We need the upright of a pedestal that carries a welding robot of about 300 kg. Take the floor as zero height and the robot's upright axis as centre.

- Below: a floor plate 400 x 650, its top at 20 mm, with a 240 mm hole in the middle. Anchors stand at ±160 and ±285, under washers 40 across.
- Above: a plate 375 square, its underside at 292 mm. The robot's four M16 foot bolts enter it from above on a 320 square and end inside it.

In a hard stop the robot puts 7 kN m of overturning and 1.7 kN m of twist on the pedestal. Sway shows at the weld, so stiffness matters more than strength. It stands indoors. We build 60 a year.

The height is fixed: 292 − 20 = 272 mm. What I choose is the section.

The load comes down at four bolts on a 320 square. A round tube of 350 would leave them outside its wall, with the top plate bending between. A square tube of 350 has its wall's middle 10.5 mm outside the bolt lines, so the plate is held right beside them. It also leaves 12.5 mm of ledge all round under the 375 plate for a fillet weld, and stays well clear of the anchors.

With a 9 mm wall the section modulus is about 1,310 cm³. The stress is 7,000 N m / 1,310 cm³ = 5 MPa, so the column adds little sway.

Hollow section in S235 welds readily and needs two saw cuts. A box made from four plates would add four long seams for the same result. The corners keep the tube's own 22 mm radius.

The part in CadQuery (millimetres):

```python
"""Column. Z = 0 is its lower end, on the floor plate's top, 20 mm above the floor."""

import cadquery as cq

PEDESTAL_H = 310
PEDESTAL_PLATE, COLUMN, COLUMN_WALL, COLUMN_R = 20, 350, 9, 22
TOP_PLATE_T = PEDESTAL_PLATE - 2  # faced after welding
COLUMN_H = PEDESTAL_H - PEDESTAL_PLATE - TOP_PLATE_T
COLUMN_BORE = COLUMN - 2 * COLUMN_WALL

bore = (
    cq.Workplane("XY")
    .rect(COLUMN_BORE, COLUMN_BORE)
    .extrude(COLUMN_H)
    .edges("|Z")
    .fillet(COLUMN_R - COLUMN_WALL)
)

result = (
    cq.Workplane("XY")
    .rect(COLUMN, COLUMN)
    .extrude(COLUMN_H)
    .edges("|Z")
    .fillet(COLUMN_R)
    .cut(bore)
)
```
